- What it does: closes the top of a tugger's nose on one side and carries the operator's controls.
- Datum: nose centre plane x = 0, end wall y = 0, front at −y, z from the floor.
- It lies on four posts with M5 threads, tops at z = 268: (84, −206), (277, −206), (331, −152), (331, −22).
- Neighbours: a raised spine at x = 54; a shell with its top at z = 270 and its inner faces at x = 344 and y = −226, its corner cut at 45°; behind, a deck whose underside is at z = 303, with a lip that slopes down over the panel's back edge to z = 295 at y = −14.
- The gap up to the deck should be closed against dirt.
- Controls: three push buttons with 31 mm heads and one emergency stop with a 64 mm ring. All fit the standard 22.3 mm hole.
- The stop must be the easiest to hit from the front corner; allow for a 200 N slap.
- 120 a year.

The posts end 2 mm below the shell's top edge, so 2 mm S235 sheet lies flush. It is laser-cut and folded once.

The outline follows spine and shell with a seam of 0.8 mm, which takes up bending scatter and paint. At the back the sheet turns up to z = 298. That closes most of the step to the deck and stiffens the edge behind the buttons. The last 5 mm lie behind the deck's lip, which hangs 3 mm lower than the sheet's top edge.

The stop goes at (277, −161), near the front corner. Two posts stand 45 and 55 mm from its centre, so a slap goes almost straight into them. The ring still clears the nearer screw's head by about 8 mm.

The three buttons form a row 52 mm from the back, 74.5 mm apart. With 31 mm heads that leaves 43 mm between them, enough for a gloved finger. The screw holes are 6.5 mm for M5, so the panel can be shifted until its seams look even.

The part in CadQuery (millimetres):

```python
"""Button panel."""

import math
import cadquery as cq

COVER_T = 2
SEAM, COVER_HOLE = 0.8, 6.5  # both take up the scatter of bending and the powder
HALF_W = 346
NOSE_L = 228
TIER_TOP = 270
TIER_CORNER = 48
SPINE_X = 54
SPINE_TOP = 300
PANEL_HOLES = [(84, -206), (277, -206), (331, -152), (331, -22)]
CONTROL_D = 22.3  # IEC 60947-5-1 hole for 22 mm controls
BUTTONS = [(134 + 74.5 * k, -52) for k in range(3)]
STOP = (277, -161)


def nose_plan(half_w, corner, inset=0):
    """Right half of a nose tier in plan, from its front corner to the end wall."""
    shift = inset * math.tan(math.radians(22.5))
    return [(half_w - corner - shift, inset - NOSE_L), (half_w - inset, corner - NOSE_L + shift), (half_w - inset, 0)]


fold, low, inner = 2 * COVER_T, TIER_TOP - COVER_T, SPINE_X + SEAM
edge = nose_plan(HALF_W, TIER_CORNER, COVER_T + SEAM)

plate = (
    cq.Workplane("XY", origin=(0, 0, low))
    .polyline([(inner, -fold), (inner, edge[0][1]), *edge[:2], (edge[2][0], -fold)])
    .close()
    .extrude(COVER_T)
)
flange = (
    cq.Workplane("YZ", origin=(inner, 0, 0))
    .moveTo(-20, low)
    .lineTo(-fold, low)
    .tangentArcPoint((0, low + fold), relative=False)
    .lineTo(0, SPINE_TOP - 2)
    .lineTo(-COVER_T, SPINE_TOP - 2)
    .lineTo(-COVER_T, low + fold)
    .tangentArcPoint((-fold, TIER_TOP), relative=False)
    .lineTo(-20, TIER_TOP)
    .close()
    .extrude(edge[2][0] - inner)
)
panel = (
    plate.union(flange)
    .copyWorkplane(cq.Workplane("XY", origin=(0, 0, TIER_TOP)))
    .pushPoints(PANEL_HOLES)
    .hole(COVER_HOLE, 4)
    .copyWorkplane(cq.Workplane("XY", origin=(0, 0, TIER_TOP)))
    .pushPoints(BUTTONS + [STOP])
    .hole(CONTROL_D, 4)
)

result = panel
```
